- Carries the flux of a 217 ampere-turn relay coil to a hinged armature, and ties the coil's bobbin to the yoke.
- Datum: the face that meets the armature, at 0; lengths run back along the axis.
- Armature: a flat tongue 7.8 wide with a rounded end, faced with 0.05 of non-magnetic foil, which touches this part when closed; its iron is 0.67 mm away when open. A plastic wall round it closes over this part with 8.2 between its sides.
- Bobbin: bore 4.05; small pips at 2.75 from the axis meet this part 0.6 behind the datum.
- Yoke: front face at 14.75, 1.2 thick, with a 3.1 hole.
- Behind the yoke 0.5 is free.
- The joint to the yoke must be permanent and leave no air gap at the front face.
- Indoor air, coil at up to 105 °C.
- One per relay, 2,000,000 a year.

Everything is round and stepped along one axis, so I head it from low-carbon steel wire, with no chips. It is annealed after forming, because cold work spoils the iron for a magnet, and then nickel plated.

The shank is 4.0 mm, to slide through the bore. With the armature open, the air gap dominates, so the front is upset to a 7.0 mm pole head. That has three times the shank's area and still leaves 0.6 mm to the plastic wall. The head is 0.6 mm thick, as the bobbin's pips require, and takes only about 1.8 mm of wire to form.

At 14.75 mm the shank steps down to a 3.0 mm stub. The flat shoulder bears on the yoke and passes the flux. The stub is riveted behind to 4.4 mm diameter and 0.35 high, inside the 0.5 available, and the bobbin is trapped between head and yoke.

The model, in FreeCAD:

```python
"""Core."""

import FreeCAD as App
import Part
from FreeCAD import Vector

CORE_D = 4.0
HINGE_X = -4.0
POLE_D = 7.0
POLE_T = 0.6
STUB_D, RIVET_D, RIVET_H = 3.0, 4.4, 0.35
SHIM = 0.05  # residual gap: the armature lets go at 4 V or more
POLE_X = HINGE_X + SHIM
YOKE_T = 1.2
YOKE_X = 10.8


def core_profile(riveted=True):
    """(radius, length from the pole face): pole head, shank, stub and its rivet head."""
    shoulder = YOKE_X - POLE_X
    through = shoulder + YOKE_T
    end = [(STUB_D / 2, through), (RIVET_D / 2, through), (RIVET_D / 2, through + RIVET_H), (0, through + RIVET_H)]
    if not riveted:
        end = [(r, through + RIVET_H * (RIVET_D / STUB_D) ** 2) for r in (STUB_D / 2, 0)]
    return [(0, 0), (POLE_D / 2, 0), (POLE_D / 2, POLE_T), (CORE_D / 2, POLE_T), (CORE_D / 2, shoulder), (STUB_D / 2, shoulder), *end]


riveted = True

points = [Vector(r, 0, z) for r, z in core_profile(riveted)]
profile = Part.Face(Part.makePolygon(points + points[:1]))
core = profile.revolve(Vector(0, 0, 0), Vector(0, 0, -1), 360)

result = core
Part.show(result)
```
